A multicopter's arm tubes are held between two flat hub plates. Each arm has two supports, and each support is two pieces, one above the tube and one below. Design that piece. The datum is the tube's axis, x, at the middle of the support; z is up.

- Tube: 16 mm outside diameter, to be gripped without slip.
- Plates: inner faces at z = ±12.5 mm, with 2.1 mm locating holes at x = 3, y = ±16 mm.
- M3 bolts pass through plates and support at y = ±13 mm.
- At the inner supports a 4.5 mm sleeve also passes through the centre.
- Load: up to 89 N across the tube, alternating with rotor vibration.
- Room: 16 mm along the tube, 38 mm across.
- Upper and lower pieces should be interchangeable.
- 7,200 pieces a year, for outdoor use at 0 to 40 °C.

At 7,200 a year one mould pays, so the piece is injection moulded in PA6-GF30, stiff enough to hold a bolted grip. It is 10 mm along the tube and 36 mm wide. Under 89 N the tube bears on it at only 89 / (16 × 10) = 0.6 MPa.

The two halves stop 0.5 mm short of each other, so the bolts close on the tube and not on the parting faces. Two pips enter the plate. On the parting face one pip and one socket sit at opposite ends, so the same piece turned over mates with itself.

Pockets cored from the plate side leave walls of about 2 mm between themselves and the bolt holes and round the bore, which keeps the middle from sinking. The ends round the bolts stay solid, 3.4 mm beside the holes and over 4 mm at the corners, and can still sink, so the first mouldings must be checked for a flat seat on the plate there. The sides have 1° of draft and the cored holes widen toward the plate. Every piece has the 4.6 mm centre hole, so one mould serves inner and outer supports.

The part in build123d (millimetres):

```python
"""Boom block. Half a block; the boom's axis is x."""

from build123d import *

M3_CLEAR = 3.2
DRAFT = 1
PIN_DRAFT = 0.6
BOOM_D = 16
HUB_GAP = 25
BLOCK_W = 36
BLOCK_T = 10
BLOCK_BOLT_Y = 13
CLAMP_GAP = 0.5
BLOCK_WALL = 2.2  # cored from the back
PIP_AT, PIP_D, PIP_H, PIP_HOLE = (3, 16), 2, 1, 2.1  # pips locate each half block in its plate and on its mate
PIN_SLEEVE_HOLE = 4.6
SIDES = (-1, 1)


def cored_hole(height, d=M3_CLEAR):
    """A moulded hole that widens from z = 0 upward."""
    with BuildPart() as pin:
        with BuildSketch():
            Circle(d / 2)
        extrude(amount=height, taper=-PIN_DRAFT)
    return pin.part


def block_pockets():
    with BuildPart() as pockets:
        with BuildSketch(Plane.XY.offset(HUB_GAP / 2)):
            with Locations((0, -6.6), (0, 6.6)):
                RectangleRounded(BLOCK_T - 2 * BLOCK_WALL, 5.6, 1)
        extrude(amount=-7, taper=DRAFT)
        Cylinder(BOOM_D / 2 + BLOCK_WALL, BLOCK_T, rotation=(0, 90, 0), mode=Mode.SUBTRACT)
    return pockets.part


def pip(d, height):
    with BuildPart() as peg:
        with BuildSketch():
            Circle(d / 2)
        extrude(amount=height, taper=2 * DRAFT)
    return peg.part


def block_socket():
    """Takes the pip of the other half."""
    return Pos(PIP_AT[0], -PIP_AT[1], CLAMP_GAP / 2) * pip(PIP_HOLE, PIP_H + CLAMP_GAP)


with BuildPart() as block:
    with BuildSketch(Plane.XY.offset(CLAMP_GAP / 2)):
        RectangleRounded(BLOCK_T, BLOCK_W, 2)
    extrude(amount=(HUB_GAP - CLAMP_GAP) / 2, taper=DRAFT)
    Cylinder(BOOM_D / 2, BLOCK_T + 2, rotation=(0, 90, 0), mode=Mode.SUBTRACT)
    add(block_pockets(), mode=Mode.SUBTRACT)
    with Locations(*[(0, s * BLOCK_BOLT_Y) for s in SIDES]):
        add(cored_hole(HUB_GAP / 2), mode=Mode.SUBTRACT)
    add(cored_hole(HUB_GAP / 2, PIN_SLEEVE_HOLE), mode=Mode.SUBTRACT)
    with Locations(*[(PIP_AT[0], s * PIP_AT[1], HUB_GAP / 2) for s in SIDES]):
        add(pip(PIP_D, PIP_H))
    with Locations(Pos(*PIP_AT, CLAMP_GAP / 2) * Rot(180, 0, 0)):
        add(pip(PIP_D, PIP_H + CLAMP_GAP))
    add(block_socket(), mode=Mode.SUBTRACT)

result = block.part
```
